Two pivot shafts, each 20 mm in diameter, rise through the polypropylene deck of a wafer cleaner, and at each one this part closes the deck over a loose seal holder, to keep water and dilute chemicals out of the drives below. The deck has a collar of 42 diameter with an M36 x 1.5 thread, 9.5 deep; measured down from the collar's top, the holder's flat upper face, from 20.2 to 31.5 in diameter, lies at 7.6, and it must stay sealed yet free to slide 1.5 each way as the deck grows at up to 60 °C. A swinging arm, fitted later, passes 3 above the collar; yearly need is 80.

This part must seal on the holder without clamping it. A flange of 42 mm therefore lands on the collar and sets the lower face at 7.5, which leaves the holder 0.1 free however hard the nut is tightened. A neck of 34, smaller than the thread's root, lets the flange seat fully.

An O-ring of 26 x 1.5 lies in a groove 1.1 deep in the lower face. With the 0.1 gap its cord is squeezed from 1.5 to 1.2, or by 20%. The 23 bore leaves 1.5 round the shaft, as much as the holder's travel.

The arm allows no hexagon: the flange is 1.5 thick, which leaves 1.5 above it, and a pin spanner turns it by two holes of 2.5. It is turned from polypropylene, like the deck, so both threads grow alike.

The model, in CadQuery:

```python
"""Seal nut. Its flange seats on the deck's collar, and leaves the holder free."""

import cadquery as cq

PIVOT_D = 20
HOLDER_GROOVE = (25.8, 29.8, 1.1)
SEAL_FLOAT = 1.5
SEAL_COLLAR_D = 42
SEAL_THREAD, SEAL_NUT_L, SEAL_NUT_FLANGE, SEAL_NUT_NECK, SEAL_SPANNER = (36, 1.5), 7.5, 1.5, (34, 1.5), (2.5, 2, 30)

groove = (
    cq.Workplane("XY", origin=(0, 0, -SEAL_NUT_L))
    .circle(HOLDER_GROOVE[1] / 2)
    .circle(HOLDER_GROOVE[0] / 2)
    .extrude(HOLDER_GROOVE[2])
)

gland = (
    cq.Workplane("XY", origin=(0, 0, -SEAL_NUT_L))
    .circle(SEAL_THREAD[0] / 2)
    .extrude(SEAL_NUT_L - SEAL_NUT_NECK[1])
    .faces("<Z")
    .edges()
    .chamfer(0.6)
    .faces(">Z")
    .workplane()
    .circle(SEAL_NUT_NECK[0] / 2)
    .extrude(SEAL_NUT_NECK[1])
    .faces(">Z")
    .workplane()
    .circle(SEAL_COLLAR_D / 2)
    .extrude(SEAL_NUT_FLANGE)
    .faces(">Z")
    .workplane()
    .hole(PIVOT_D + 2 * SEAL_FLOAT)
    .cut(groove)
    .faces(">Z")
    .workplane()
    .polarArray(SEAL_SPANNER[2] / 2, 90, 360, 2)
    .hole(SEAL_SPANNER[0], SEAL_SPANNER[1])
)

result = gland
```
